This is the cat's face on the front of a white ABS toy shell, and it also keeps the nose button in. Use the middle of the front facet's lower edge as datum: x across, y up, z out from the surface.

- The facet is a flat triangle, 96 mm wide at the bottom, with its tip at y = 68. The facets on both sides fold back by 23.5 degrees.
- The shell has two 4.4 mm holes at x = ±14, y = 23.5, through a 2 mm wall. Between them is a round seat, 18 mm across.
- The nose is a triangle about (0, 23.5), with corners at (0, -8.2) and (±8.8, 4.2), rounded by 3.6 and 2.8 mm. It ends at z = 5 and slides along z.
- Its flange, 1 mm larger all round, must stop at z = 1.5 on its way out. At rest it lies 0.3 mm short of that; a switch pushes it back there with up to 1.6 N.

Expect claws and batting. Kicks on the nose go into the shell. We build 100,000 toys a year.

The face must match the shell in colour and bond to it, so it is moulded in ABS and glued. Two 4 mm pegs drop into the shell's holes and place it; they are hollow, so that they leave no sink marks in front.

The flange has to stop at z = 1.5, which fixes the back of the plate. With a 1.5 mm wall the front lies at z = 3, and the nose stands 2 mm proud. The nose hole has 0.25 mm of play all round, so 0.75 mm of flange stays trapped behind its edge.

The head is about 64 mm wide and 57 mm high, wider than the flat facet at the cheeks and ears. Its side walls therefore run back until they meet the folded facets, and their edge is cut to the shell's own surface, leaving no gap for a claw. The sides lean 12 degrees, which frees them from the mould, and the front edge is rounded by 1.8 mm.

The part in build123d (millimetres):

```python
"""Cat face."""

from functools import cache
from math import atan2, cos, radians, sin, tan
from build123d import *

DRAFT = 1
WIDTH = 280
HEIGHT = 75
SIDES = 9
SIDE = 360 / SIDES
WALL = 2
SKIRT_Z = 5  # lower edge of the shell, on the base's floor
TOP_CORNER_R = 126.5  # inside
LOW_CORNER_R = (WIDTH / 2 - WALL) / sin(radians(2 * SIDE))  # inside
FACE_OUT = 3
FACE_WALL = 1.5
FACE_ROUND = 1.8
FACE_DRAFT = 12
FACE_DEPTH = 13  # before it is trimmed to the shell
FACE_CORNERS = ((0, 6, 140), (24, 8, 13), (33.5, 25.5, 18), (24.5, 44.5, 8), (21, 63, 2.6), (10, 54, 4), (0, 55, 40))  # x, y, radius
FACE_PEG_X, FACE_PEG_D = 14, 4
NOSE_Y = 23.5
NOSE_CORNERS = ((0, -8.2, 3.6), (8.8, 4.2, 2.8), (-8.8, 4.2, 2.8))
ON = (Align.CENTER, Align.CENTER, Align.MIN)


def around(r, bearing):
    return r * sin(radians(bearing)), -r * cos(radians(bearing))


LOW_FLAT_R = LOW_CORNER_R * cos(radians(SIDE / 2))
FRONT_LEAN = atan2(LOW_FLAT_R - TOP_CORNER_R, HEIGHT - WALL - SKIRT_Z)
FACET = Plane((0, -LOW_FLAT_R - WALL / cos(FRONT_LEAN), SKIRT_Z), x_dir=(1, 0, 0), z_dir=(0, -cos(FRONT_LEAN), sin(FRONT_LEAN)))
CORNERS = [SIDE * (k + 0.5) for k in range(SIDES)]  # of the shell's lower edge


def peg(d, z0, z1, draft=DRAFT, mode=Mode.ADD):
    """A round boss or hole, d across at z0, that narrows toward z1."""
    far, low = d - 2 * abs(z1 - z0) * tan(radians(draft)), min(z0, z1)
    with Locations((0, 0, low)):
        if draft:
            Cone(*((d / 2, far / 2) if z0 < z1 else (far / 2, d / 2)), abs(z1 - z0), align=ON, mode=mode)
        else:
            Cylinder(d / 2, abs(z1 - z0), align=ON, mode=mode)


def rounded_outline(corners):
    """A polygon of (x, y, radius)."""
    with BuildSketch(mode=Mode.PRIVATE) as outline:
        Polygon(*[c[:2] for c in corners], align=None)
        for x, y, r in corners:
            fillet(outline.vertices().sort_by_distance((x, y, 0))[0], r)
    return outline.sketch


@cache
def shell_room():
    """Two nonagons, half a side apart, joined by eighteen triangles."""
    low = [(*around(LOW_CORNER_R, a), SKIRT_Z) for a in CORNERS]
    top = [(*around(TOP_CORNER_R, SIDE * k), HEIGHT - WALL) for k in range(SIDES)]
    with BuildPart(mode=Mode.PRIVATE) as room:
        ConvexPolyhedron(low + top)
    return room.part


@cache
def shell_skin():
    with BuildPart(mode=Mode.PRIVATE) as skin:
        add(Solid(shell_room().solid().offset_3d(None, WALL, kind=Kind.ARC).wrapped))
        split(bisect_by=Plane.XY.offset(SKIRT_Z))
    return skin.part


@cache
def face_form(inset=0):
    """The cat's head, from its front back into the shell."""
    with BuildPart(mode=Mode.PRIVATE) as head:
        with BuildSketch(Plane.XY.offset(FACE_OUT - inset)):
            add(rounded_outline(FACE_CORNERS + tuple((-x, y, r) for x, y, r in FACE_CORNERS[-2:0:-1])))
            if inset:
                offset(amount=-inset * 0.85)
        extrude(amount=FACE_DEPTH, dir=(0, 0, -1), taper=-FACE_DRAFT)
        if not inset:
            fillet(head.faces().sort_by(Axis.Z)[-1].edges(), FACE_ROUND)
    return head.part


def nose_outline(margin=0):
    with BuildSketch(mode=Mode.PRIVATE) as outline:
        add(rounded_outline(NOSE_CORNERS))
        if margin:
            offset(amount=margin)
    return outline.sketch


back = FACE_OUT - FACE_WALL
with BuildPart() as face:
    add(face_form())
    add(face_form(FACE_WALL), mode=Mode.SUBTRACT)
    add(FACET.to_local_coords(shell_skin()), mode=Mode.SUBTRACT)
    with BuildSketch(Plane.XY.offset(back)), Locations((0, NOSE_Y)):
        add(nose_outline(0.25))
    extrude(amount=FACE_WALL, mode=Mode.SUBTRACT)
    # Pegs that place it on the shell
    with Locations((-FACE_PEG_X, NOSE_Y), (FACE_PEG_X, NOSE_Y)):
        peg(FACE_PEG_D, back, -WALL)
        peg(FACE_PEG_D - 2, -WALL, back, mode=Mode.SUBTRACT)

result = face.part
```
